- Ring between the inner races of two angular contact bearings, 70 x 110 x 20, in a lathe spindle. Together with an outer ring it sets their preload.
- Shaft seat: 70.01 mm.
- The bearings stand 40 mm apart. The side faces of their inner races reach out to about 83 mm.
- The outer ring around it has a bore of 100 and stands still.
- It turns at up to 8,000 rpm, in grease, and passes on up to 1,500 N of drilling thrust.
- A lock nut M70 x 2 clamps both inner races and the ring against a shoulder of the shaft, with some 15,000 N, as is usual at this size.
- Two spindles per machine: 600 a year.

Preload depends on the difference in length between this ring and the outer one, so both are ground together to 40 mm, with flat and parallel faces. That asks for a plain shape: a turned C45 sleeve with no steps or holes, which is also balanced by nature.

The bore is 70.05, or 0.04 over the shaft. The ring slides on and finds its place against the race instead of being held askew by a tight fit.

An outside diameter of 80 stays within the races' 83 and leaves 10 mm of air to the standing ring. The 5 mm wall has a section of 1,170 mm², so nut and thrust, at most 16,500 N together, make 14 N/mm². That is little for C45, but it shortens the ring by 2.7 µm. Preload is a matter of microns too, so it is checked with the nut tight, and the rings' lengths are corrected if need be. Chamfers of 0.5 keep burrs off the ground faces.

The model, in FreeCAD:

```python
"""Inner spacer."""

import FreeCAD as App
import Part
from FreeCAD import Vector

CHAMFER = 0.5

LENGTH = 40
OUTER_RADIUS = 80 / 2
BORE_RADIUS = 70.05 / 2

# Ground with the outer spacer to set the preload
INNER_SPACER = [
    Vector(0, BORE_RADIUS + CHAMFER, 0),
    Vector(CHAMFER, BORE_RADIUS, 0),
    Vector(LENGTH - CHAMFER, BORE_RADIUS, 0),
    Vector(LENGTH, BORE_RADIUS + CHAMFER, 0),
    Vector(LENGTH, OUTER_RADIUS - CHAMFER, 0),
    Vector(LENGTH - CHAMFER, OUTER_RADIUS, 0),
    Vector(CHAMFER, OUTER_RADIUS, 0),
    Vector(0, OUTER_RADIUS - CHAMFER, 0),
]

section = Part.Face(Part.makePolygon(INNER_SPACER + INNER_SPACER[:1]))
piece = section.revolve(Vector(0, 0, 0), Vector(1, 0, 0), 360)

result = piece
Part.show(result)
```
